At the end of a hollow belt rail, this part carries an 8 mm shaft 19 mm beyond the rail's end and 15 mm above its underside, in two flanged bearings (16 mm outside, flange 18 x 1.1), with a pulley 25 mm in diameter and 26.2 mm long with its hub, reaching 16.9 mm to one side. The rail is 30 x 21 mm, its hollow 18 mm wide between heights 2 and 18, with 4.5 mm holes in its deck 5.5 and 14 mm from the end; a 15 mm belt leaves at heights 2.7 to 5.1 and 24.9 to 27.3 and pulls with up to 131 N beyond its tension. A motor adapter or shaft cover takes M3 on a 22 mm square round the shaft on either side, a cable bracket M4 on the end face 7 mm left of centre, seen from outside, at heights 6 and 17, and a cover plate M3 from below, 38 mm out and 20 to each side; a strip may lie level with the rail's underside, and 120 are needed a year.

The two bearing seats must line up, and threads are wanted on four faces, so I mill the housing from 6061-T6 and bore both seats in line from one side. It is 42 x 49 mm and reaches to height 31.

A 32 x 34.6 mm pocket, open below, takes pulley and belt. It leaves cheeks of 7.2 mm for the bearings and M3 threads, and a roof of 2.2 mm. Seats of 15.99 mm grip the outer rings.

The belt pulls the end face onto the rail, so the joint needs little strength. A tongue 19 mm long and 17.7 wide enters the hollow and is drawn up by two M4 screws. It spans heights 7 to 18 and passes above the returning belt. A 1 mm lead-in helps it in, and round reliefs at its root let the faces meet.

The body starts 0.4 mm above the rail's underside, so a strip there can't lift it.

The part in build123d (millimetres):

```python
"""Drive housing."""

import math
from build123d import *

MOUTH = 0.3
RAIL_H = 21
RAIL_DECK = 3
AXIS_Z = 15
BLOCK_L, BLOCK_W, BLOCK_H, BLOCK_R, BLOCK_WALL = 42, 49, 31, 1, 3
BLOCK_LIFT, TONGUE_LEAD_IN = 0.4, 1  # the body hangs clear of the strip: only the tongue's top sets its height
POCKET_H, POCKET_R = 28.8, 4.2
DRIVE_POCKET = (32, 34.6)
DRIVE_AT = 19
BELT_GAP_W, BELT_WINDOW_L, BELT_GAP_Z = 17, 11, (5.8, 24.2)
TONGUE_L, TONGUE_W, TONGUE_Z, TONGUE_R, TONGUE_RELIEF_D = 19, 17.7, (7, RAIL_H - RAIL_DECK), 2, 6.4
TONGUE_SCREW_X = (5.5, 14)
GUARD_THREAD_L = 6
GUARD_SCREWS = [(38, -20), (38, 20)]
BEARING_D = 16
BEARING_SEAT_D = BEARING_D - 0.01  # N7
ADAPTER_SCREWS = 22
BRACKET_SCREWS = ((7, 6), (7, 17))  # on the end face: distance from the middle toward -y, and z
TOP = (Align.CENTER, Align.CENTER, Align.MAX)
CUT = Mode.SUBTRACT
UP = (0, 0, 1)
DOWN = (0, 0, -1)
RIGHT = (1, 0, 0)


def block(x, y, z, mode=Mode.ADD):
    """A box between two values on each axis, in the part that is being built."""
    with Locations((min(x), min(y), min(z))):
        Box(abs(x[1] - x[0]), abs(y[1] - y[0]), abs(z[1] - z[0]), align=Align.MIN, mode=mode)


def span(size, middle=0):
    return middle - size / 2, middle + size / 2


def grid(dx, dy):
    return [(x, y) for x in span(dx) for y in span(dy)]


def facing(point, normal, x_dir=None):
    """The place at a point whose z axis points along normal."""
    return Plane(point, x_dir=x_dir, z_dir=normal).location


def holes(points, normal, d, depth, counterbore=None, countersink=None):
    """Holes into a face with that outward normal. counterbore: diameter and depth; countersink: diameter."""
    with Locations(*[facing(p, normal) for p in points]):
        Cylinder(d / 2, depth, align=TOP, mode=CUT)
        if counterbore:
            Cylinder(counterbore[0] / 2, counterbore[1], align=TOP, mode=CUT)
        if countersink:
            Cone(d / 2, countersink / 2, (countersink - d) / 2, align=TOP, mode=CUT)


def end_block(pocket):
    """The body without its bearing seats and the threads in its sides and end: the face at x = 0 meets the rail, and the tongue at -x enters it."""
    with BuildPart() as body:
        with BuildSketch(Plane.XY.offset(BLOCK_LIFT)):
            with Locations((BLOCK_L / 2, 0)):
                RectangleRounded(BLOCK_L, BLOCK_W, BLOCK_R)
        extrude(amount=BLOCK_H - BLOCK_LIFT)
        with BuildSketch(Plane.XY.offset(TONGUE_Z[0])) as tongue:
            Rectangle(TONGUE_L, TONGUE_W, align=(Align.MAX, Align.CENTER))
            chamfer(tongue.vertices().group_by(Axis.X)[0], TONGUE_R)
            with Locations(*[(-TONGUE_RELIEF_D / 2, y) for y in span(TONGUE_W)]):  # reliefs let the rail's end seat
                Circle(TONGUE_RELIEF_D / 2, mode=CUT)
        extrude(amount=TONGUE_Z[1] - TONGUE_Z[0])
        with Locations(Location((-TONGUE_L, 0, TONGUE_Z[1]), (0, 45, 0))):  # lead-in across the tip
            Box(math.sqrt(2) * TONGUE_LEAD_IN, TONGUE_W, math.sqrt(2) * TONGUE_LEAD_IN, mode=CUT)
        with BuildSketch():
            with Locations((BLOCK_WALL + pocket[0] / 2, 0)):
                RectangleRounded(*pocket, POCKET_R)
        extrude(amount=POCKET_H, mode=CUT)
        block((0, BLOCK_WALL), span(BELT_GAP_W), (0, BELT_GAP_Z[0]), CUT)
        with BuildSketch(Plane.XY.offset(BELT_GAP_Z[1])):
            RectangleRounded(2 * BELT_WINDOW_L, BELT_GAP_W, TONGUE_RELIEF_D / 2)
        extrude(amount=BLOCK_H, mode=CUT)
        holes([(-x, 0, TONGUE_Z[1]) for x in TONGUE_SCREW_X], UP, 4, TONGUE_Z[1] - TONGUE_Z[0])
        holes([(x, y, BLOCK_LIFT) for x, y in GUARD_SCREWS], DOWN, 3, GUARD_THREAD_L)
    return body.part


cheek = (BLOCK_W - DRIVE_POCKET[1]) / 2
with BuildPart() as body:
    add(end_block(DRIVE_POCKET))
    for side in (-1, 1):  # seats for F688 bearings, and threads for motor adapter or shaft cover
        holes([(DRIVE_AT, side * BLOCK_W / 2, AXIS_Z)], (0, side, 0), BEARING_SEAT_D, cheek, countersink=BEARING_SEAT_D + 2 * MOUTH)
        holes([(DRIVE_AT + x, side * BLOCK_W / 2, AXIS_Z + z) for x, z in grid(ADAPTER_SCREWS, ADAPTER_SCREWS)], (0, side, 0), 3, cheek)
    holes([(BLOCK_L, -y, z) for y, z in BRACKET_SCREWS], RIGHT, 4, BLOCK_L - BLOCK_WALL - DRIVE_POCKET[0])

result = body.part
```
